A gearmotor's shaft, 2.97 mm in diameter and 10 mm long, with a flat 1 mm from its centre over the outer 8 mm, must drive a robot's wheel without carrying its load. This part does both jobs: measured outward from the motor's face, on which a boss 4 mm across stands 0.7 high, it runs in a bush of 7 mm bore from 7.1 to 17.1, behind which there is room 11 mm across, and it drives a hub through a hexagonal hole, 5 mm across flats, from 18.3 to 21.35. A retaining disc with a 5 mm hole 1 mm deep must seat on its end at 22.5 and is held by an M3 screw. Landings put 200 N across it at 17, torque reaches 0.067 N m at up to 310 rpm, the wheel must not pull out, and twenty are needed a year.

Everything here is round but the hexagon, so it is turned from free-cutting steel bar, with the hexagon milled after.

The inner end is a 10 mm collar, 5.8 mm long, bored 3 mm for the shaft. It cannot pass the 7 mm bush, so the wheel cannot pull out. An M3 x 4 set screw bears on the shaft's flat and ends level with the collar's surface, which lets it turn in the 11 mm room.

The journal is 6.96 mm, for 0.04 mm of play. The hexagon is 4.95 mm across flats, with a short taper to lead the hub on. The load acts 1.3 mm from its root: 200 x 1.3 / 11 mm³ = 24 MPa, although the M3 thread runs through it. The end is turned to 4.85 mm to centre the disc, which tightens against steel.

The part in OpenSCAD (millimetres):

```openscad
// Stub axle. z runs outward from its inner end, which lies 1.2 mm outside the motor's face.
// The stations named _Y are measured from the robot's middle plane, with the motor's face at 27.

$fn = 96;
eps = 0.01;

HUB_Y = 31.5;
HUB_FLANGE = 8;
TYRE_W = 9;
TYRE_Y = HUB_Y + HUB_FLANGE;
WEB_Y = 45.3;
RING_T = 1.5;
RING_FLOAT = 0.15;
RING_Y = TYRE_Y + TYRE_W - RING_T;  // a ring that clamps the tyre on the hub lies flush in the tyre's outer wall
DISC_Y = RING_Y + RING_T;

// the disc's seat on the axle
PILOT_D = 5;
PILOT_L = 1;
PILOT_PLAY = 0.15;

EDGE = 0.3;
STUB_Y = 28.2;
COLLAR_D = 10;
COLLAR_L = 5.8;
JOURNAL_D = 7;
JOURNAL_PLAY = 0.04;
HEX = 5;
HEX_PLAY = 0.05;
STUB_L = DISC_Y + PILOT_L - STUB_Y;
STUB_BORE_DEPTH = 9.3;
STUB_THREAD_L = 7.5;
SET_Y = STUB_Y + COLLAR_L / 2;
M3_CORE = 2.5;
SHAFT_D = 3;

JOURNAL_END = WEB_Y - STUB_Y;
HEX_END = DISC_Y - RING_FLOAT - STUB_Y;
HEX_LEAD = 0.6;

collar = COLLAR_D / 2;
journal = (JOURNAL_D - JOURNAL_PLAY) / 2;
pilot = (PILOT_D - PILOT_PLAY) / 2;

module turned_body() {
    rotate_extrude()
        polygon([
            [SHAFT_D / 2 + EDGE, 0],
            [collar, 0],
            [collar, COLLAR_L],
            [journal, COLLAR_L],
            [journal, HEX_END - HEX_LEAD],
            [pilot, HEX_END],
            [pilot, STUB_L - EDGE],
            [pilot - EDGE, STUB_L],
            [M3_CORE / 2, STUB_L],
            [M3_CORE / 2, STUB_BORE_DEPTH + 0.4],
            [SHAFT_D / 2, STUB_BORE_DEPTH],
            [SHAFT_D / 2, EDGE]
        ]);
}

module hex_cutter() {
    translate([0, 0, JOURNAL_END])
        linear_extrude(STUB_L)
            difference() {
                circle(collar);
                circle((HEX - HEX_PLAY) / 2 / cos(30), $fn = 6);
            }
}

difference() {
    turned_body();
    hex_cutter();

    // M3
    translate([0, 0, STUB_L - STUB_THREAD_L])
        cylinder(r = 1.5, h = STUB_THREAD_L + eps);

    // M3
    translate([0, 0, SET_Y - STUB_Y])
        rotate([0, 90, 0])
            cylinder(r = 1.5, h = COLLAR_D);
}
```
